Datum: floor under the robot's centre; x forward, y left, z up; mm.
- Carries a wet cloth under a round robot's tail; pulled off downward by hand.
- Robot: radius 175, lower edge z 17. Brush guard ahead, to x −70.5 within |y| 101; belly cover ends at x −63.
- Bin floor at z 19.6, with 11.3 sockets 2.5 deep at x −127.5, y ±92; 8 x 3 magnets meet at z 22.1.
- Water drips at x −130, y 70, 5 ml a minute; it must reach both halves.
- Sensor magnet 8 x 3 at x −88, y −112, top z 16.6.
- Cloth 292 wide, 2.6 thick, with a notch 35 wide round the roller, to x −150.5. The 3.4 bead of its front hem slides in from the left; two 20 x 80 tapes hold the rear.
- Roller: radius 6.5, 9.4 wide, 2 pin, axis at x −162, z 6.6; carries up to 5 N.
- 60,000 a year.

Between cloth and robot there are about 14 mm, so the plate is a shallow ABS tray from z 3.2 to 16.6, with a 2 mm floor. Round the roller, in the cloth's notch, the floor is 1.6 mm thicker and reaches down to z 1.6. Ribs 8 mm high keep it flat on the cloth.

Two posts, 11.2 mm at the foot and 10.9 mm at the tip, enter the bin's sockets with 0.4 mm of play. They locate the plate sideways and bring the magnets face to face, so the magnets only have to hold it up.

The water arrives far to the left. One trough leads it to the middle first; a second shares it between two 1.5 mm holes at y ±66. Fed directly, the left half would get most of it.

At the front a 1.3 mm slit, open at the left end, passes the hem but not its 3.4 mm bead. The ribs arch over the bead and carry the strip ahead of the slit.

Two cheeks at the tail hold the roller's pin in bores of 1.94 mm, a press fit. Injection moulding makes it in one piece; only the pin's bores need a slide. The middle of the front edge lies at x −74, 3.5 mm behind the guard.

CAD program (FreeCAD, mm):

```python
"""Mop plate."""

import math

import FreeCAD as App
import Part
from FreeCAD import Vector

WALL = 2
DRAFT = 0.6
COVE, RIB_COVE = WALL / 2, 0.7  # radii of the inside corners between walls, and at ribs and thin walls
SHUT_OFF = 3
GUARD_HALF = 101
BIN_FOOT = 19.6
LATCH_HALF = 14
MAGNET_AT = (-127.5, 92)
NOZZLE_AT = (-130, 70)
MOP_TELLTALE = (-88, -112)
MOP_R, MOP_HALF, MOP_X, MOP_WING, MOP_Z, MOP_TOP = 171.5, 146, -74, -64.5, 3.2, 16.6
MOP_ROLLER, MOP_NOTCH = (-162, 6.6), (-151, 17)
BEAD_X = MOP_X - 4.8
BEAD_D = 3.4
BEAD_END = -140
MOP_RIBS = (20, 50, 76, 115)
DRIP_Y = 66
LANE = 7.5
SIDES = (1, -1)  # left, right
UP = Vector(0, 0, 1)


def both(*points):
    """Each point and its twin on the other side."""
    return [(x, side * y) for x, y in points for side in SIDES]


def leans(a, b, draft):
    """How far a wall drafted from a to b leans in at its low end and at its high end; low walls stay upright."""
    lean = abs(b - a) * math.tan(math.radians(draft)) if abs(b - a) > 3 else 0
    return (0, lean) if a < b else (lean, 0)


def block(x0, x1, y0, y1, a, b, draft=DRAFT):
    """A block with its full size at height a, drafted towards b."""
    low, high = leans(a, b, draft)
    # a wedge narrows along y, so it is drawn lying down and then set upright
    wedge = Part.makeWedge(x0 + low, min(a, b), low - y1, high - y1, x0 + high,
                           x1 - low, max(a, b), -y0 - low, -y0 - high, x1 - high)
    return wedge.rotated(Vector(0, 0, 0), Vector(1, 0, 0), 90)


def rounded(x0, x1, y0, y1, r, a, b, turns=(0, 90, 180, 270)):
    """A drafted block with upright corners of radius r, in the directions given by turns."""
    low, high = leans(a, b, DRAFT)
    bottom, height = min(a, b), abs(b - a)
    centres = {0: (x1 - r, y1 - r), 90: (x0 + r, y1 - r), 180: (x0 + r, y0 + r), 270: (x1 - r, y0 + r)}
    body = block(x0, x1, y0, y1, a, b)
    for turn in turns:
        centre = Vector(*centres[turn], bottom)
        corner = Part.makeBox(2 * r, 2 * r, height, centre).rotated(centre, UP, turn)
        quarter = Part.makeCone(r - low, r - high, height, centre, UP, 90).rotated(centre, UP, turn)
        body = body.cut(corner).fuse(quarter)
    return body.removeSplitter()


def pair(x0, x1, y0, y1, a, b, draft=DRAFT):
    return [block(x0, x1, y0, y1, a, b, draft), block(x0, x1, -y1, -y0, a, b, draft)]


def post(at, d, a, b):
    """A round post with its full diameter at height a, drafted towards b."""
    low, high = leans(a, b, DRAFT)
    return Part.makeCone(d / 2 - low, d / 2 - high, abs(b - a), Vector(at[0], at[1], min(a, b)))


def notch(x0, x1, y0, y1, top, mouth):
    """A notch that widens from its top to its mouth, so that the mould's halves shut at a slant round it."""
    return block(x0, x1, y0, y1, top, mouth, -SHUT_OFF)


def roots(part, x0, x1, y0, y1):
    """The corners in which walls, ribs and bosses stand on the floor within that area."""
    edges = []
    for e in part.Edges:
        box = e.BoundBox
        level = box.ZLength < 0.01 and abs(e.CenterOfMass.z - floor) < 0.01
        if level and x0 < box.XMin and box.XMax < x1 and y0 < box.YMin and box.YMax < y1:
            edges.append(e)
    return edges


def rooted(wall, r=COVE):
    """An upright wall, rib or post with a radius round its foot."""
    box = wall.BoundBox
    sole = Part.makeBox(box.XLength + 4 * r, box.YLength + 4 * r, 1, Vector(box.XMin - 2 * r, box.YMin - 2 * r, floor - 1))
    standing = wall.fuse(sole)
    foot = roots(standing, box.XMin - r, box.XMax + r, box.YMin - r, box.YMax + r)
    return standing.makeFillet(r, foot).cut(sole)


def bore(points, d, a, b):
    """Straight holes from a to b."""
    return [Part.makeCylinder(d / 2, abs(b - a), Vector(x, y, min(a, b))) for x, y in points]


def mop_sides(inset=0):
    """The straight walls and the underside, without the round back."""
    wings = block(-200, MOP_WING - inset, inset - MOP_HALF, MOP_HALF - inset, MOP_TOP, MOP_Z - 1)
    front = block(MOP_X - inset, 0, -GUARD_HALF - 2 - inset, GUARD_HALF + 2 + inset, MOP_TOP, MOP_Z - 1, -DRAFT)
    corners = [(-200, MOP_Z + inset), (MOP_X - 3, MOP_Z + inset), (MOP_WING + 1, 7 + inset), (MOP_WING + 1, 30), (-200, 30)]
    side_view = Part.makePolygon([Vector(x, -200, z) for x, z in corners + corners[:1]])
    return wings.cut(front).common(Part.Face(side_view).extrude(Vector(0, 400, 0)))


def mop_form(inset=0):
    return mop_sides(inset).common(post((0, 0), 2 * (MOP_R - inset), MOP_TOP, MOP_Z - 1))


def troughs(a, b, grow=0):
    """One lane leads the water to the middle; the other shares it evenly between the two drip holes."""
    x, y = NOZZLE_AT

    def lane(x, y0, y1, turns):
        return rounded(x - 3 - grow, x + 3 + grow, y0 - grow, y1 + grow, 2 + grow, a, b, turns)

    middle = lane(x, -3, y + 5, (0, 90, 180))  # its fourth corner opens into the other lane
    share = lane(x + LANE, -DRIP_Y - 3, DRIP_Y + 3, (0, 90, 180, 270))
    return middle.fuse([share, block(x, x + LANE, -3 - grow, 3 + grow, a, b)]).removeSplitter()


def bead_arches():
    spans = [(side * y - 1.4, side * y + 1.4) for y in MOP_RIBS for side in SIDES]
    spans += [(MOP_HALF - 9.4, MOP_HALF + 1), (BEAD_END - 0.5, 9.4 - MOP_HALF)]
    half = BEAD_D / 2 + 0.4
    return [block(BEAD_X - half, BEAD_X + half, a, b, MOP_Z - 0.5, MOP_Z + WALL + BEAD_D + 0.6, SHUT_OFF) for a, b in spans]


def wing_notches():
    """The front wall of the wings is lower than the rest, and their tips lower still."""
    tips = pair(MOP_X - 3.8, MOP_WING + 0.5, MOP_HALF - 5.8, MOP_HALF + 0.5, 8.5, MOP_TOP, -SHUT_OFF)
    return [*tips, notch(MOP_X - 0.3, MOP_WING + 2, -MOP_HALF - 2, MOP_HALF + 2, 13.2, MOP_TOP)]


floor, (x, z), magnets = MOP_Z + WALL, MOP_ROLLER, both(MAGNET_AT)
inside = mop_form(0.5)

room = post((0, 0), 2 * (MOP_R - WALL), MOP_TOP, floor)
room = room.makeFillet(COVE, [e for e in room.Edges if abs(e.CenterOfMass.z - floor) < 0.01])
plate = mop_form().cut(mop_sides(WALL).common(room)).removeSplitter()
plate = plate.cut(wing_notches()).removeSplitter()
fins = pair(MOP_X - 3, MOP_WING - 1, MOP_HALF - 9, MOP_HALF - 7.6, floor - 1, 13)
plate = plate.fuse([fin.common(inside) for fin in fins]).removeSplitter()
plate = plate.cut(block(-200, -150, -LATCH_HALF - 22, LATCH_HALF + 22, MOP_TOP, MOP_TOP - 1)).removeSplitter()
step = Part.makeBox(MOP_NOTCH[0] + 200, 2 * MOP_NOTCH[1], 1.6, Vector(-200, -MOP_NOTCH[1], MOP_Z - 1.6))
step = step.makeFillet(5, [e for e in step.Edges if e.BoundBox.ZLength > 1 and e.CenterOfMass.x > MOP_NOTCH[0] - 1])
step = step.common(Part.makeCylinder(MOP_R - 0.2, 1.6, Vector(0, 0, MOP_Z - 1.6)))
plate = plate.fuse(step).removeSplitter()

# troughs that spread the water, posts of the magnets and ribs
plate = plate.fuse(troughs(floor, MOP_TOP, 1.5)).removeSplitter()
plate = plate.cut(troughs(MOP_TOP, floor)).removeSplitter()
plate = plate.fuse([post(at, 11.2, floor, BIN_FOOT + 2.5) for at in magnets]).removeSplitter()
plate = plate.makeFillet(RIB_COVE, roots(plate, -140, -116, -100, 100))
ribs = [(-100.8, -99.2, -137.5, 137.5), (-86.8, -85.2, -144.6, 144.6), (-114.8, -113.2, -80, 80), (-144.8, -143.2, -89.5, 89.5)]
ribs += [(-114 if y < 80 else -100, MOP_X - 1, side * y - 0.8, side * y + 0.8) for y in MOP_RIBS for side in SIDES]
plate = plate.fuse([rooted(block(*rib, floor, floor + 8), RIB_COVE).common(inside) for rib in ribs]).removeSplitter()
telltale = rooted(post(MOP_TELLTALE, 11.2, floor, MOP_TOP), RIB_COVE)
telltale = telltale.rotated(Vector(*MOP_TELLTALE, 0), UP, -30)  # the seam of its foot lies within a rib
plate = plate.fuse(telltale).removeSplitter()
plate = plate.fuse(pair(x - 4, x + 4, 5, 7.6, floor, z + 3.5)).removeSplitter()
plate = plate.cut(block(x - z - 0.7, x + z + 0.7, -5, 5, 0, floor + RIB_COVE, 0)).removeSplitter()
plate = plate.cut(Part.makeCylinder(1.94 / 2, 16, Vector(x, -8, z), Vector(0, 1, 0)))
plate = plate.cut(Part.makeCylinder(2.4 / 2, MOP_HALF - 8, Vector(x, 8, z), Vector(0, 1, 0)))
plate = plate.cut(bore(both((NOZZLE_AT[0] + LANE, DRIP_Y)), 1.5, floor, MOP_Z))
plate = plate.cut(bore(magnets, 8.1, BIN_FOOT + 2.5, BIN_FOOT - 0.5))
plate = plate.cut([post(at, 8, MOP_Z, BIN_FOOT - 2) for at in magnets])
plate = plate.cut(bore([MOP_TELLTALE], 8.1, MOP_TOP, MOP_TOP - 3))
plate = plate.cut(post(MOP_TELLTALE, 8, MOP_Z, MOP_TOP - 4.5)).removeSplitter()

# slit of the hem; the ribs arch over its bead, and carry the strip in front of it
plate = plate.cut(block(BEAD_X - 0.65, BEAD_X + 0.65, BEAD_END - 0.5, MOP_HALF + 1, MOP_Z - 0.5, floor + 0.3)).removeSplitter()
plate = plate.cut(bead_arches()).removeSplitter()

result = plate
Part.show(result)
```
